A removable tray with twenty sample tubes sits on a motor-driven hub. The part between them must centre and drive the tray, and shield the bearings from spills. Heights are from the hub's top face.

- The hub is 44 mm in diameter, with three M3 threads on a radius of 18.5 mm.
- The tray has a 28.2 mm bore and a flat recess 87 mm across, which rests 6 mm up. Twenty coned holes, 4.2 mm, lie on a radius of 34 mm for a 4 mm drive pin.
- An M6 stud in the middle clamps the tray.
- Drive torque: up to 0.8 N m.
- A fixed drip pan surrounds the hub. Its inner wall lies between radii 28 and 31 mm and its sloping top edge is 3 to 6 mm below the hub's top; its floor is at least 12 mm below.
- Users drop the tray on by hand, unsighted. It must not jam.
- Urine and cleaner splash here. 200 a year.

One turned disc does all three jobs, and its seat, skirt and spigot can be cut true to each other. It is 6061-T6 aluminium. Left bare, it would be pitted by urine and cleaner, so it is anodised, 15 µm thick, and sealed. The pin's hole and the M6 thread are plugged meanwhile to keep their size, and the pin is pressed in afterwards. Half of the oxide grows outward, which takes 0.015 mm from the play of the recess (0.1 mm) and of the spigot (0.2 mm). Strongly alkaline or chlorine cleaner attacks even sealed oxide, so splashes of it must be wiped off.

Below, a recess of 44.1 mm, 2 mm deep, centres it on the hub. A skirt hangs 9 mm down, outside the pan's inner wall and at least 3 mm below that wall's top, so drips fall into the pan. It stays 3 mm above the pan's floor.

Above, the table is 84 mm across and fits the tray's recess. The spigot is 28 mm in diameter for only 1.5 mm, then tapers to 20 mm at its tip. The taper finds the bore, and the short land cannot wedge.

The drive pin is pressed into a 3.97 mm hole at 34 mm radius. At 0.8 N m it carries 24 N. The spigot is tapped M6, 12 mm deep, for the stud. Three countersunk holes keep the hub's screws below the tray.

The model, in build123d:

```python
"""Turntable. It seats on the hub at z = 0; the skirt keeps spills off the bearings."""

import math
from build123d import *

PITCH = {3: 0.5, 4: 0.7, 5: 0.8, 6: 1, 6.35: 25.4 / 28, 10: 1.5, 12: 1.75}
CLEAR = {3: 3.4, 4: 4.5, 5: 5.5, 6: 6.6}
COUNTERSINK = {3: 6.9, 4: 9.2, 5: 11.4}
PIN_SEAT = 3.97  # this hole and the M6 thread are plugged while the disc is anodised
HUB_D = 44
HUB_Z = (22.5, 88)
HUB_CIRCLE = 18.5
TABLE_D, TABLE_TOP, SKIRT_D, SKIRT_Z, SPIGOT_D, SPIGOT_H, REGISTER, PIN_R = 84, 94, 77, 79, 28, 12, 2, 34
SPIGOT_LAND, SPIGOT_TIP = 1.5, 20  # a cone above a short land: the tray cannot wedge on it
TRAY_STUD = (6, 50)
STUD_SEAT = 12
AXIS = [(0, 0)]


def rods(d, axis, spots, start, end, mode=Mode.ADD):
    """Round bars along an axis, at spots (y, z) for "x", (x, z) for "y" and (x, y) for "z"."""
    turn, place = {"x": ((0, 90, 0), lambda u, v, w: (w, u, v)), "y": ((90, 0, 0), lambda u, v, w: (u, w, v)), "z": ((0, 0, 0), lambda u, v, w: (u, v, w))}[axis]
    with Locations(*[place(u, v, (start + end) / 2) for u, v in spots]):
        Cylinder(d / 2, abs(end - start), rotation=turn, mode=mode)


def holes(d, axis, spots, start, end):
    rods(d, axis, spots, start, end, Mode.SUBTRACT)


def tapped(d, axis, spots, mouth, depth):
    """Blind threads; depth is signed along the axis, and the core hole goes three pitches further."""
    holes(d, axis, spots, mouth, mouth + depth)
    holes(d - PITCH[d], axis, spots, mouth, mouth + depth + math.copysign(3 * PITCH[d], depth))


def coned(d, spots, face, inward):
    """90 degree cones along z, d across at a face; inward is the sign of their way."""
    with Locations(*[Pos(x, y, face) * Rot(180 * (inward < 0), 0, 0) for x, y in spots]):
        Cone(d / 2, 0, d / 2, align=(Align.CENTER, Align.CENTER, Align.MIN), mode=Mode.SUBTRACT)


def countersunk(d, spots, face, depth):
    """Holes along z for countersunk screws; depth is signed."""
    holes(CLEAR[d], "z", spots, face, face + depth)
    coned(COUNTERSINK[d], spots, face, depth)


def turned(profile, mode=Mode.ADD):
    """Revolves a half section (r, z) about z."""
    with BuildSketch(Plane.XZ) as half:
        with BuildLine():
            Polyline(profile, close=True)
        make_face()
    revolve(half.sketch, Axis.Z, mode=mode)


def circle_of(count, radius, first=90):
    return [(radius * math.cos(math.radians(first + 360 * k / count)), radius * math.sin(math.radians(first + 360 * k / count))) for k in range(count)]


HUB_SCREWS = circle_of(3, HUB_CIRCLE, 30)
TABLE_T, SKIRT_H, REGISTER_D = TABLE_TOP - HUB_Z[1], HUB_Z[1] - SKIRT_Z, HUB_D + 0.1

r, s = TABLE_D / 2, SPIGOT_D / 2
with BuildPart() as table:
    turned([(0, 0), (REGISTER_D / 2, 0), (REGISTER_D / 2, -REGISTER), (SKIRT_D / 2, -REGISTER), (SKIRT_D / 2, -SKIRT_H), (r, -SKIRT_H), (r, TABLE_T - 1), (r - 1, TABLE_T), (s, TABLE_T), (s, TABLE_T + SPIGOT_LAND), (SPIGOT_TIP / 2, TABLE_T + SPIGOT_H), (0, TABLE_T + SPIGOT_H)])
    tapped(TRAY_STUD[0], "z", AXIS, TABLE_T + SPIGOT_H, -STUD_SEAT)
    countersunk(3, HUB_SCREWS, TABLE_T, -TABLE_T)
    holes(PIN_SEAT, "z", [(0, PIN_R)], -REGISTER, TABLE_T)

result = table.part
```
